The water for a robot's mops is kept in this open-topped vessel. A separate lid, permanently joined to its rim, carries all the tube ports.
- It must hold at least 70 ml that the pump can draw. The lid's suction tube ends 1.5 mm above the inner floor.
- Datum: a point on the chassis floor; x to the robot's left, y rearward.
- Free space: x from -41 to 42, y from -30 to 29. Tank and lid plate together may reach 34 mm up; the ports and hoses stand above that.
- Two chassis bosses for 2.9 mm screws, tops at 27.5 mm: (-36, 19) and (36, -15).
- Load: its own water, shaken as the robot bumps into things. The dock fills it until it overflows, without pressure.
- Tap water with a little floor cleaner, for years. Electronics are close by, so no leaks.
- 300,000 a year.

Leaks and cleaner decide the material: polypropylene resists both, and it can be welded to a lid of the same plastic without glue or a gasket.

The tank is a plain drafted box, 62 x 56 mm at the rim and 29 mm high, with 1.8 mm walls. Inside that gives about 57.9 x 51.9 x 27.2 mm, or 81 ml with the corners taken off. The lid's parts take about 1 ml, and the last 1.5 mm under the suction tube another 4 to 5 ml, so some 75 ml can be pumped.

Corners have a 7 mm radius, and the flat rim is the weld face. Nothing pierces the walls or floor, so the weld is this piece's only joint that can leak.

Two ears at the rim, 2 mm thick, reach out to the bosses and pass the screws. The box hangs from them with 0.5 mm of air under its floor. One degree of draft lets it off the core.

CAD program (CadQuery, mm):

```python
"""Tank, the right way up. The brief's datum is at (-9, 124, 24.5) here; the axes point the same way."""

import cadquery as cq

SKIN = 1.8
DRAFT = 1
CLEAR = 3.2
TANK_X, TANK_Y, TANK_Z, TANK_SCREWS = (-40, 22), (96, 152), (25, 54), [(-45, 143), (27, 109)]

TANK_EAR_Z = TANK_Z[1] - 2


def tank_outline(inset=0):
    return (
        cq.Sketch()
        .rect(TANK_X[1] - TANK_X[0] - 2 * inset, TANK_Y[1] - TANK_Y[0] - 2 * inset)
        .vertices()
        .fillet(7 - inset)
    )


# The tank narrows downward from its rim
rim = cq.Plane(
    origin=(sum(TANK_X) / 2, sum(TANK_Y) / 2, TANK_Z[1]),
    xDir=(1, 0, 0),
    normal=(0, 0, -1),
)

body = cq.Workplane(rim).placeSketch(tank_outline()).extrude(TANK_Z[1] - TANK_Z[0], taper=DRAFT)

ears = (
    cq.Workplane("XY", origin=(0, 0, TANK_EAR_Z))
    .pushPoints([(x + (3 if x < 0 else -3), y) for x, y in TANK_SCREWS])
    .slot2D(6 + 2 * 3.8, 2 * 3.8)
    .extrude(TANK_Z[1] - TANK_EAR_Z)
)

cavity = (
    cq.Workplane(rim)
    .placeSketch(tank_outline(SKIN))
    .extrude(TANK_Z[1] - TANK_Z[0] - SKIN, taper=DRAFT)
)

screw_holes = (
    cq.Workplane("XY", origin=(0, 0, TANK_EAR_Z))
    .pushPoints(TANK_SCREWS)
    .circle(CLEAR / 2)
    .extrude(TANK_Z[1] - TANK_EAR_Z)
)

result = body.union(ears).cut(cavity).cut(screw_holes)
```
